One upright hydraulic cylinder raises the sawing bow of a band saw; the bow sinks by its own weight. Design the piston. Heights are from the inner face of the cylinder's foot.
- Bore: 80 mm, honed steel.
- Travel: the piston's underside is 3 mm up when the bow is down. After 340 mm it must stop the bow against the head's inner face, at 460 mm.
- Oil enters through a 3 mm hole in the foot, air through a 5 mm hole in the head, both 33 mm off the axis. Neither may be shut.
- Rod: 40 mm in diameter, standing on the piston by its shoulder, with an M24 stud 38 mm long. Its hole in the head is 42 mm wide at the mouth.
- Seal: one O-ring 71 x 5 mm.
- 22 bar below gives up to 11 kN; no oil may reach the upper side.
- 200 a year.

Between foot and head there are 460 mm. Less 3 mm below and 340 mm of travel, the piston must be 117 mm long. Only the lower part needs the full diameter; the rest is a 55 mm neck that serves as the stop.

It is turned from cast iron bar, which slides on a steel bore without seizing.

- **Guide.** 79.9 mm in diameter over 47 mm of length. The seal's groove is 71.5 mm across its floor, which squeezes the 5 mm ring by 0.75 mm.
- **Neck.** It meets the head inside the air hole, whose edge is 30.5 mm off the axis. With 11 kN behind it the contact sees 11 060 / 821 = 13 N/mm². It also keeps the guide 67 mm away from the head at full lift, which steadies the rod.
- **Land below.** 50 mm across and 3 mm high, so the oil hole stays open even if the piston touches the foot.
- **Thread.** The M24 hole is blind, with 67 mm of solid iron under it, so oil cannot climb the thread.

CAD program (OpenSCAD, mm):

```openscad
// Lift piston, upright. z = 0 is its underside, 3 mm above the foot's inner face when the bow is down.
// LIFT_PISTON_Z is counted from the foot's outer face, 40 mm below the inner one.

$fn = 96;

RUN = 0.05;
BORE = 80;
SPIGOT = 5;
LAND_D = 50;  // keeps the oil hole open should the piston ever touch the foot
LAND_H = 3;
LIFT_SEAL_Z = 25;
GROOVE_D = 71.5;
GROOVE_W = 6.6;
LIFT = 340;
LIFT_HEAD_T = 35;
LIFT_BARREL_L = 470;
LIFT_PISTON_Z = LIFT_HEAD_T + SPIGOT + 3;  // clear of the foot when the bow lies on its stop bolt
LIFT_PISTON_L = LIFT_HEAD_T + LIFT_BARREL_L - SPIGOT - LIFT - LIFT_PISTON_Z;  // with its stop tube

eps = 0.01;

// Turns steps of [diameter, end] along Z, with both ends chamfered.
module shaft(start, steps, edge = 0.5) {
    n = len(steps);
    first = steps[0][0] / 2;
    last = steps[n - 1][0] / 2;
    end = steps[n - 1][1];
    shoulders = [
        for (i = [0 : n - 2], j = [i, i + 1])
            [steps[j][0] / 2, steps[i][1]]
    ];
    rotate_extrude()
        polygon(concat(
            [[0, start], [first - edge, start], [first, start + edge]],
            shoulders,
            [[last, end - edge], [last - edge, end], [0, end]]
        ));
}

module piston_groove(z) {
    rotate_extrude()
        translate([GROOVE_D / 2, z - GROOVE_W / 2])
            square([(BORE - GROOVE_D) / 2, GROOVE_W]);
}

difference() {
    shaft(0, [[LAND_D, LAND_H], [BORE - 2 * RUN, 50], [55, LIFT_PISTON_L]], edge = 1);
    piston_groove(LIFT_SEAL_Z);
    translate([0, 0, LIFT_PISTON_L - 50])
        cylinder(d = 24, h = 50 + eps);
}
```
